- Drum over the wound return spring of an air actuator. It takes the spring's 3.15 N·m and passes it to the base.
- Datum: the cover's flange face z = 0, shaft on z; −x is 180°.
- Base: recess radius 24.9 at z = −0.4, narrowing by 3° a side. M2.5 screws at radius 30, at 45° and every 90°. A rubber gasket, 0.5 mm thick, is squeezed to 0.4 mm between base and flange. At 180° the base's top is hollowed 1 mm deep, from radius 27.5 outwards, to clear a boss on the cover.
- Spring and its shoe: outer radius 23.6, top at z = 10.7. An M4 screw draws the shoe outwards at 180°, z = 3.0; it needs a flat face for washer and nut, clear of the flange.
- Keeper plate 46.8 mm across, underside at z = −4.3, inside the drum.
- Arbor: shoulder at z = 10.55, 8 mm journal to z = 16.5. Its bush has a 9.55 mm seat, 2.2 deep, flange seated at z = 11.65; an O-ring 8 × 1 lies beyond.
- Indicator: three M3 threads on a 16 mm circle, on a face at z = 16.0.
- Splashes of water and oil; 5,000 a year.

A thin cup with lugs, a side boss and a raised top suits zinc die casting. The pad, bush seat, holes and drum are machined.

The spring's end must lie flat on the wall, and a drafted wall would touch it at one edge only. The drum is therefore bored parallel to radius 23.6, 14.9 mm deep. The wall outside it is about 1.5 mm above the flange and 0.9 mm at the cover's lower end.

A spigot reaches 4.2 mm below the flange. It centres the cover in the base with 0.17 mm of play on each side and surrounds the keeper plate.

The M4 screw gets a boss with its face 31 mm from the axis, just beyond the flange, so washer and nut seat flat. Through the rim screws the torque is only 3,150 / 30 = 105 N, shared by four.

Inside, three ribs run out from the bearing boss. They stiffen the 1.4 mm roof and keep the coils from rising, and bosses in them give the M3 holes their depth. These holes must end flat, 4.6 mm down: only 0.6 mm is left below, and the 0.75 mm point of a common drill would break through and open a way for water.

The model, in CadQuery:

```python
"""Spring cover. Heights count from a plane 27.8 mm below its flange face: the brief's z = 0 is z = 27.8 here."""

import math
import cadquery as cq

DRAFT = 1.0  # outside faces of the castings
CORE_DRAFT = 2.0  # faces that shrink onto the die
BLEND = 0.5
LEAD_IN, END_PLAY = 0.3, 0.1
PITCH = {2.5: 0.45, 3: 0.5, 4: 0.7}
CLEARANCE = {2.5: 2.7, 3: 3.4, 4: 4.5}
CHAMBER_DRAFT = 1.5
FLANGE_R, LUG_R, LUGS = 30.0, 3.0, 4
BASE_TOP = 27.4
GASKET_GAP = 0.4
COVER_FLANGE_TOP, COVER_R, COVER_TOP, COVER_CORNER = 30.8, 25.2, 42.1, 3.5
COVER_WALL = 1.4
DRUM_RIB_W = 1.5
RIB_DRAFT = 4
GROOVE_R, GROOVE_W, GROOVE_ANGLE = 27.4, 2.0, 68
DRUM_BORE_R, DRUM_STOCK = 23.6, 0.2
REGISTER_R, REGISTER_DRAFT, SPIGOT_PLAY = 24.9, 3, 0.15
PAD_R, PAD_TOP, PAD_BOSS_R = 10.8, 43.8, 3.1
PAD_HOLES, PAD_CIRCLE_R, PAD_HOLE_D, PAD_THREAD = 3, 8.0, 3, 3.8
RIM_SCREW_D = 2.5
ANCHOR_FACE = 31.0
ANCHOR_Z = 30.8
ANCHOR_HOLE = 4.2
ANCHOR_BOSS_R, ANCHOR_BLEND, ANCHOR_DIP, ANCHOR_DIP_X = 3.7, 1.2, 1.0, 27.8
STRIP_W, STRIP_T, SPRING_FLOAT = 14.0, 1.1, 0.3
KEEPER_Z = 23.5
KEEPER_T = 0.8
GLAND_D = 9.55
GLAND_W = 1.2
SLEEVE_LENGTH = 2.2
BUSH_FLANGE_D = 11.0
BUSH_FLANGE_T = 0.8
ARBOR_HOLE = 8.4
ARBOR_FLOAT = 0.35
COVER_BOSS_R = 7.4


def sin(degrees):
    return math.sin(math.radians(degrees))


def cos(degrees):
    return math.cos(math.radians(degrees))


def tan(degrees):
    return math.tan(math.radians(degrees))


def polar(radius, angle):
    return (radius * cos(angle), radius * sin(angle))


LUG_ANGLES = [360 / LUGS * (k + 0.5) for k in range(LUGS)]
RIM_SCREWS = [polar(FLANGE_R, angle) for angle in LUG_ANGLES]
PAD_POINTS = [polar(PAD_CIRCLE_R, 360 / PAD_HOLES * k) for k in range(PAD_HOLES)]
COVER_Z = BASE_TOP + GASKET_GAP
SPRING_Z = KEEPER_Z + KEEPER_T
SPRING_TOP = SPRING_Z + STRIP_W
SPIGOT_END = KEEPER_Z + END_PLAY
COVER_SEAT = SPRING_TOP + ARBOR_FLOAT + BUSH_FLANGE_T
COVER_RIB_Z = SPRING_TOP + SPRING_FLOAT
GLAND_DEPTH = SLEEVE_LENGTH + GLAND_W
OUTER_COIL_R = DRUM_BORE_R - STRIP_T / 2


def seam(part, a, b, above):
    """The edges of the part over that height along which the surfaces of a and b meet."""
    shells = a.shells().vals() + b.shells().vals()

    def shared(edge):
        middle = edge.positionAt(0.5)
        vertex = cq.Vertex.makeVertex(*middle.toTuple())
        return middle.z > above and all(vertex.distance(shell) < 1e-3 for shell in shells)

    return part.edges().filter(shared)


def drafted(outline, height, angle, edge):
    """The outline extruded by this height and narrowing on the way; its far edge is rounded."""
    prism = outline.extrude(height, combine=False, taper=angle)
    return prism.faces(">Z" if height > 0 else "<Z").edges().fillet(edge)


def turned(*profile, rounds=(), angle=360):
    """A solid of revolution through points (r, z); rounds: (r, z, radius) of the corners that are rounded."""
    section = cq.Sketch().polygon([*profile, profile[0]])
    for r, z, radius in rounds:
        section = section.vertices(cq.selectors.NearestToPointSelector((r, z, 0))).fillet(radius).reset()
    return cq.Workplane("XZ").placeSketch(section).revolve(angle, (0, 0, 0), (0, 1, 0))


def bore(d, depth, then=None):
    """A hole down from z = 0 with its lead-in. then: (d, depth) of a smaller hole under it."""
    steps = [(d / 2, -depth)] + ([(then[0] / 2, -depth), (then[0] / 2, -then[1])] if then else [])
    return turned((0, 0), (d / 2 + LEAD_IN, 0), (d / 2, -LEAD_IN), *steps, (0, steps[-1][1]))


def bore_up(z, *sizes):
    """The same hole, going up from height z."""
    return bore(*sizes).rotate((0, 0, 0), (1, 0, 0), 180).translate((0, 0, z))


def tap_depth(d, thread):
    """How deep the tap drill goes for this length of thread."""
    return round(thread + 1.5 * PITCH[d] + 0.05, 1)


def tapped(d, thread):
    return bore(d, thread, (d - PITCH[d], tap_depth(d, thread)))


def flange_outline(corner=1):
    """The rim with its lugs; the inside corners between them are rounded."""
    rim, lug = FLANGE_R + corner, LUG_R + corner
    turn = math.degrees(math.acos((FLANGE_R**2 + rim**2 - lug**2) / (2 * FLANGE_R * rim)))

    def on_lug(angle, side):
        (x, y), (cx, cy) = polar(FLANGE_R, angle), polar(rim, angle + side * turn)
        return (x + (cx - x) * LUG_R / lug, y + (cy - y) * LUG_R / lug)

    outline = cq.Workplane(origin=(0, 0, COVER_Z)).moveTo(*polar(FLANGE_R, LUG_ANGLES[-1] + turn))
    for angle in LUG_ANGLES:
        outline = (
            outline.threePointArc(polar(FLANGE_R, angle - 180 / LUGS), polar(FLANGE_R, angle - turn))
            .tangentArcPoint(on_lug(angle, -1), relative=False)
            .threePointArc(polar(FLANGE_R + LUG_R, angle), on_lug(angle, 1))
            .tangentArcPoint(polar(FLANGE_R, angle + turn), relative=False)
        )
    return outline.close()


def flange_groove():
    """A groove around the axis, centred on +x, with round ends; it narrows upwards and its top edge is rounded."""
    top = COVER_FLANGE_TOP - COVER_WALL
    wide = GROOVE_W / 2
    narrow = wide - (top - COVER_Z) * tan(CORE_DRAFT)
    track = turned(
        (GROOVE_R - wide, COVER_Z),
        (GROOVE_R + wide, COVER_Z),
        (GROOVE_R + narrow, top),
        (GROOVE_R - narrow, top),
        rounds=[(GROOVE_R + narrow, top, LEAD_IN), (GROOVE_R - narrow, top, LEAD_IN)],
        angle=GROOVE_ANGLE,
    )
    end = turned((0, COVER_Z), (wide, COVER_Z), (narrow, top), (0, top), rounds=[(narrow, top, LEAD_IN)], angle=180)
    first = end.rotate((0, 0, 0), (0, 0, 1), 180).translate((GROOVE_R, 0, 0))
    last = end.translate((GROOVE_R, 0, 0)).rotate((0, 0, 0), (0, 0, 1), GROOVE_ANGLE)
    return track.union(first).union(last).rotate((0, 0, 0), (0, 0, 1), -GROOVE_ANGLE / 2)


foot_r, top_r = (COVER_R - (z - COVER_FLANGE_TOP) * tan(DRAFT) for z in (COVER_Z, COVER_TOP))
ceiling, mouth, spigot = COVER_TOP - COVER_WALL, DRUM_BORE_R - DRUM_STOCK, REGISTER_R - SPIGOT_PLAY
inner = mouth - (ceiling - SPIGOT_END) * tan(CHAMBER_DRAFT)
lip, lip_r = SPIGOT_END, spigot - (COVER_Z - SPIGOT_END) * tan(REGISTER_DRAFT)

x, y = polar(ANCHOR_BOSS_R, CORE_DRAFT)
foot = x + (ANCHOR_Z + y - COVER_Z) * tan(CORE_DRAFT)
boss = (
    cq.Workplane("YZ", origin=(-ANCHOR_FACE, 0, 0))
    .moveTo(-x, ANCHOR_Z + y)
    .lineTo(-foot, COVER_Z)
    .lineTo(foot, COVER_Z)
    .lineTo(x, ANCHOR_Z + y)
    .threePointArc((0, ANCHOR_Z + ANCHOR_BOSS_R), (-x, ANCHOR_Z + y))
    .close()
    .extrude(ANCHOR_FACE - mouth)
)

ribs = (
    cq.Workplane(origin=(0, 0, ceiling + BLEND))
    .circle(COVER_BOSS_R)
    .extrude(1)
    .polarArray(PAD_CIRCLE_R, 0, 360, PAD_HOLES)
    .circle(PAD_BOSS_R)
    .extrude(1)
    .polarArray((PAD_CIRCLE_R + COVER_R) / 2, 0, 360, PAD_HOLES)
    .rect(COVER_R - PAD_CIRCLE_R, DRUM_RIB_W + LEAD_IN)
    .extrude(1)
)
# out and back in: this rounds the inside corners
rib_outline = ribs.faces("<Z").wires().toPending().offset2D(1).offset2D(-1)
ribs = drafted(rib_outline, COVER_RIB_Z - ceiling - BLEND, RIB_DRAFT, LEAD_IN)

# with the bearing boss and the ribs that guide the spring
chamber = turned((0, lip), (mouth, lip), (inner, ceiling), (0, ceiling), rounds=[(inner, ceiling, COVER_CORNER - COVER_WALL)])
hollow = seam(chamber.cut(ribs), chamber, ribs, lip + 0.01).fillet(0.4)
hollow = hollow.union(
    cq.Workplane(origin=(0, 0, SPRING_TOP)).circle(BUSH_FLANGE_D / 2 + LEAD_IN).extrude(COVER_SEAT - SPRING_TOP, taper=10)
)

body = turned(
    (0, COVER_Z),
    (foot_r, COVER_Z),
    (top_r, COVER_TOP),
    (PAD_R + PAD_TOP - COVER_TOP, COVER_TOP),
    (PAD_R, PAD_TOP),
    (0, PAD_TOP),
    rounds=[(top_r, COVER_TOP, COVER_CORNER), (PAD_R + PAD_TOP - COVER_TOP, COVER_TOP, 1)],
)
body = seam(body.union(boss), body, boss, COVER_Z + 0.01).fillet(ANCHOR_BLEND)
flange = drafted(flange_outline(), COVER_FLANGE_TOP - COVER_Z, CORE_DRAFT, LEAD_IN)
cover = seam(body.union(flange), body, flange, COVER_FLANGE_TOP - 0.01).fillet(BLEND)
cover = cover.union(turned((0, lip), (lip_r - LEAD_IN, lip), (lip_r, lip + LEAD_IN), (spigot, COVER_Z), (0, COVER_Z)))

# The underside of the anchor boss, which dips through the seam
anchor_dip = (
    cq.Workplane("YZ", origin=(-ANCHOR_FACE, 0, 0))
    .moveTo(-ANCHOR_BOSS_R, COVER_Z)
    .threePointArc((0, COVER_Z - ANCHOR_DIP), (ANCHOR_BOSS_R, COVER_Z))
    .close()
    .extrude(ANCHOR_FACE - ANCHOR_DIP_X)
)
cover = cover.union(anchor_dip)

# They core each flange between its lugs, except at the anchor, and leave the gasket two lands
groove = flange_groove()
for k in (-1, 0, 1):
    cover = cover.cut(groove.rotate((0, 0, 0), (0, 0, 1), k * 360 / LUGS))
cover = cover.cut(hollow)

# bush seat and O-ring gland
cover = cover.cut(bore_up(COVER_SEAT, GLAND_D, GLAND_DEPTH, (ARBOR_HOLE, PAD_TOP - COVER_SEAT)))
# M3 threads for the indicator
for x, y in PAD_POINTS:
    cover = cover.cut(tapped(PAD_HOLE_D, PAD_THREAD).translate((x, y, PAD_TOP)))
cover = cover.cut(cq.Workplane().pushPoints(RIM_SCREWS).circle(CLEARANCE[RIM_SCREW_D] / 2).extrude(COVER_TOP))
# bored square for the spring's end and the keeper plate
cover = cover.cut(bore_up(SPIGOT_END, 2 * DRUM_BORE_R, COVER_RIB_Z - END_PLAY - SPIGOT_END))
cover = cover.cut(
    cq.Workplane("YZ", origin=(-ANCHOR_FACE, 0, ANCHOR_Z)).circle(ANCHOR_HOLE / 2).extrude(ANCHOR_FACE - OUTER_COIL_R)
)

result = cover
```
